- Output shaft of a right-angle gearbox; a customer's 50 mm shaft passes through it and is clamped by a shrink disc.
- Datum: z along the axis, 0 at mid-housing.
- Shrink disc on 62 mm, from z -101 to -122; the shaft ends at z -131. The other end must pass a seal whose face is at z 95.
- Two tapered roller bearings, 65 bore, 23 wide, inner faces at z ±53.
- Seal lips for 65 mm at z ±87.
- Gear wheel, 66 bore, z -46 to 22, pressed on, with a key 20 × 8 × 63 sunk 5 mm at z -12. A loose spacer fills z -53 to -46.
- A neighbouring wheel's rim comes within 31.5 mm of the axis between z 35 and 46.
- Torque up to 1,217 N m, from wheel to shrink disc; 123 rpm, both ways.
- 400 a year.

Between a 50 mm bore and a 65 mm bearing there is little wall, so the shaft is turned from heat-treated 42CrMo4, and its seats are ground.

The bore is opened to 51 mm in the middle. Only 40 mm at each end fits the customer's shaft, which then slides in easily. Under the key's floor 2.5 mm remains. As a thin tube, that wall sees 1,217,000 / (2 × 2,690 × 2.5) = about 90 MPa, which this steel carries.

The wheel presses on from the disc's end against a 70 mm step, and the far bearing stands against a 73 mm collar. Between them a relief to 61 mm clears the neighbouring rim by 1 mm and leaves 5 mm of wall.

The seal tracks are 64.9 mm, so that the bearings slide over them without scoring. Cones at their outer ends lead the lips on.

The model, in CadQuery:

```python
"""Hollow shaft."""

from math import hypot
import cadquery as cq

EDGE = 0.5  # lead-in chamfer
PRESS = 0.03
OUTPUT_PRESS = 0.08
OUTPUT_WHEEL_Z0 = -46  # start of the gear wheel's teeth
BEARING_BORE, BEARING_D, BEARING_WIDTH = 65, 100, 23  # 32013 X
KEY_WIDTH, KEY_HEIGHT, KEY_LENGTH, KEY_SUNK, KEY_SEAT, KEY_Z = 20, 8, 63, 5, 66, -12
OUTPUT_CONE_Y = 53
OUTPUT_CUP_Y = OUTPUT_CONE_Y + BEARING_WIDTH


def steps(start, *rest):
    """Cylinders (d, from, to) in a row, from the start and each one's (d, end)."""
    return [(d, z0, z1) for z0, (d, z1) in zip([start] + [z for _, z in rest], rest)]


OUTPUT_SEAT = BEARING_BORE + PRESS
SEAL_TRACK = BEARING_BORE - 0.1  # h11; the bearings pass over it without scoring it
CROWN_RELIEF = (61, 28, 49)  # the neighbouring wheel's rim runs in it
OUTPUT_HUB_END = 22
HOLLOW_SHAFT = steps(-131, (61.8, -122), (62, -101), (SEAL_TRACK, -OUTPUT_CUP_Y), (OUTPUT_SEAT, OUTPUT_WHEEL_Z0 + 0.5), (KEY_SEAT + OUTPUT_PRESS, OUTPUT_HUB_END),
                     (70, CROWN_RELIEF[2] - 1), (73, OUTPUT_CONE_Y), (OUTPUT_SEAT, OUTPUT_CUP_Y), (SEAL_TRACK, 100))
SEAL_LEADS = {HOLLOW_SHAFT[2][1]: 2, HOLLOW_SHAFT[-1][2]: 2}  # cones that lead the seals' lips on
SEAT_GROOVE = (61.2, HOLLOW_SHAFT[0][2] - 1, HOLLOW_SHAFT[0][2])  # marks where the shrink disc's seat begins
HOLLOW_BORE = [(50, HOLLOW_SHAFT[0][1], HOLLOW_SHAFT[-1][2])]  # 50 H7; the seat of 62 takes a standard shrink disc
BORE_RELIEF = [(24.5, -94), (25.5, -88), (25.5, 57), (24.5, 63)]


def contour(rows, inside=False, edge=EDGE, wide=()):
    """The (r, z) line along a row of cylinders, its outer corners chamfered; wide gives larger chamfers by their z."""
    out, line = -1 if inside else 1, []
    for k, (d, z0, z1) in enumerate(rows):
        a, b = (min(dict(wide).get(z, edge), max(out * (d - rows[n][0]) / 2, 0) if 0 <= n < len(rows) else d) for n, z in ((k - 1, z0), (k + 1, z1)))
        line += [(d / 2 - out * a, z0), (d / 2, z0 + a), (d / 2, z1 - b), (d / 2 - out * b, z1)]
    return [p for p, q in zip(line, [(-1, 0)] + line) if hypot(p[0] - q[0], p[1] - q[1]) > 1e-6]


def turned(points):
    """A closed (r, z) outline, revolved about z."""
    return cq.Workplane("XZ").polyline(points).close().revolve(360, (0, 0, 0), (0, 1, 0))


def annulus(d, bore, z0, z1):
    return cq.Workplane("XY", origin=(0, 0, z0)).circle(d / 2).circle(bore / 2).extrude(z1 - z0)


# The parallel key's seat, on the +x side of the shaft
keyseat = (
    cq.Workplane("YZ", origin=(KEY_SEAT / 2 - KEY_SUNK, 0, KEY_Z))
    .slot2D(KEY_LENGTH, KEY_WIDTH, 90)
    .extrude(KEY_HEIGHT)
)

shaft = turned(contour(HOLLOW_SHAFT, wide=SEAL_LEADS) + contour(HOLLOW_BORE, True)[::-1])
shaft = shaft.cut(turned(BORE_RELIEF))
for d, z0, z1 in (CROWN_RELIEF, SEAT_GROOVE):
    shaft = shaft.cut(annulus(BEARING_D, d, z0, z1))
shaft = shaft.cut(keyseat)

result = shaft
```
